A cuff turns round the wearer's forearm in one thin-section ball bearing, and this part holds the bearing's inner ring on the cuff. The inner ring has a 101.6 mm bore and is about 106.6 mm outside; it stands 0.15 mm proud of the cuff's end. The cuff's wall there runs from 90 mm, which must stay free for the arm, to 101.6 mm. Around it all is a fixed lip of 110.5 mm bore, 6 mm deep, and nothing may stand out beyond that lip, where a sleeve could catch. A strong wearer tilts the bearing with 34 N m. It must come off with a hex key. Two a year.

A flat ring is enough. I turn it from 6061 tube, 3 mm thick, with a 90 mm bore in line with the cuff's.

The outside has to cover the inner ring without touching the outer one or the fixed lip. At 105.5 mm it overlaps the inner ring by nearly 2 mm all round, stays within it, and clears the lip by 2.5 mm. Because the bearing stands 0.15 mm proud, the clamp meets it before the cuff. The screws stand inside the bearing's bore, though, so tightening them tips the thin ring until its inner edge rests on the cuff too, and the bearing gets a little under half of their pull.

The cuff's wall is only 5.8 mm thick, so the screws are M3, in its middle, on a 95.8 mm circle. With eight of them the tilt lifts the ring with at most 2 x 34 / (8 x 0.051) = 167 N a screw, at the edge of the bearing's bore. That is 3 mm outside the screw, and the ring's inner edge rests 2.5 mm inside it, so the worst screw carries 167 x 5.5 / 2.5 = 367 N. Tightened to 1 N m, an M3 pulls with about 1.7 kN, of which 2.5 / 5.5, or nearly 0.8 kN, presses on the bearing. That is well over the 167 N, so the bearing stays clamped, and the thin ring is pressed evenly.

Button heads add 1.65 mm. Ring and heads together are 4.65 mm high and stay inside the 6 mm lip. The ring's four turned edges are broken by 0.3 mm; the screw holes are drawn sharp and only need deburring.

The part in build123d (millimetres):

```python
"""Forearm inner clamp. z = 0 is the elbow's axis and +z points toward the elbow; the face on the bearing lies at z = -106."""

from math import cos, radians, sin
from typing import NamedTuple
from build123d import *

CLEARANCE = {2.5: 2.9, 3: 3.4, 4: 4.5, 5: 5.5, 6: 6.6, 8: 9, 10: 11}
COUNTERBORE = {3: 6, 4: 8, 5: 9.5, 6: 11, 8: 14}
BUTTON = "ISO7380"
SUNK = "ISO10642"
WRIST_BEARING = (101.6, 114.3, 6.35)
CLAMP_T = 3
CLAMP_SCREWS = 8
HOUSING_TOP = -100
HOUSING_LIP_T = 6
CUFF_BORE = 90
CUFF_NECK = 106
Y = Vector(0, 1, 0)
Z = Vector(0, 0, 1)


def at(point, way, x_way=None):
    """A place at point, with its z along way."""
    return Plane(origin=point, z_dir=way, x_dir=x_way).location


def polar(r, angle):
    return r * cos(radians(angle)), r * sin(radians(angle))


class Set(NamedTuple):
    kind: str
    d: float
    length: float
    places: list  # screws: under the head; dowels: at their middle

    def on(self, *frames):
        return self._replace(places=[f * p for f in frames for p in self.places])

    def within(self, frame):
        return self.on(frame.inverse())


def row(kind, d, length, way, points):
    return Set(kind, d, length, [at(p, way) for p in points])


def circle_of(kind, d, length, way, r, z, count=CLAMP_SCREWS):
    return row(kind, d, length, way, [(*polar(r, (k + 0.5) * 360 / count), z) for k in range(count)])


WRIST_INNER_SCREWS = circle_of(BUTTON, 3, 8, Z, (CUFF_BORE + WRIST_BEARING[0]) / 4, HOUSING_TOP - HOUSING_LIP_T + CLAMP_T)


def sink(places, *rows):
    """A round hole at each place. Rows: (diameter, depth under the place), from the mouth down."""
    points = [(0, 0, -rows[0][1]), *((d / 2, 0, -z) for d, z in rows if d), (0, 0, -rows[-1][1])]
    with Locations(*places):
        add(Solid.revolve(Face(Wire.make_polygon(points)), 360, Axis.Z), mode=Mode.SUBTRACT)


def clear(screws, sunk=0):
    """Clearance holes, counterbored so far above the head's seat, or countersunk."""
    d, free = screws.d, CLEARANCE[screws.d]
    head = [(2.24 * d, 0), (free, (2.24 * d - free) / 2)] if screws.kind == SUNK else [(COUNTERBORE[d], -sunk), (COUNTERBORE[d], 0), (free, 0)] if sunk else [(free, 0)]
    sink(screws.places, *head, (free, screws.length + 1))


def half_section(corners):
    """A turned piece's outline as (radius, z). Corners: (diameter, z); a third number chamfers that corner."""
    plain, points = [Vector(c[0] / 2, c[1]) for c in corners], []
    for k, (c, p) in enumerate(zip(corners, plain)):
        ends = [p + (q - p).normalized() * c[2] for q in (plain[k - 1], plain[(k + 1) % len(plain)])] if len(c) > 2 else [p]
        points += [(e.X, e.Y) for e in ends]
    return points


def turned(corners, grooves=()):
    """Revolves an outline about z. Grooves: (diameter of the rope's middle, z, width), round at the bottom."""
    face = Face(Wire.make_polygon([(r, 0, z) for r, z in half_section(corners)]))
    for d, z, width in grooves:
        face = face.cut(Face(Wire.make_circle(width / 2, Plane((d / 2, 0, z), z_dir=Y)))).face()
    add(Solid.revolve(face, 360, Axis.Z))


def tube(bore, d, z0, z1, edge=0.3):
    return [(bore, z0, edge)[:3 if bore else 2], (d, z0, edge), (d, z1, edge), (bore, z1, edge)[:3 if bore else 2]]


FOREARM_INNER_CLAMP = tube(CUFF_BORE, CUFF_NECK - 0.5, HOUSING_TOP - HOUSING_LIP_T, HOUSING_TOP - HOUSING_LIP_T + CLAMP_T)

with BuildPart() as clamp:
    turned(FOREARM_INNER_CLAMP)
    clear(WRIST_INNER_SCREWS)

result = clamp.part
```
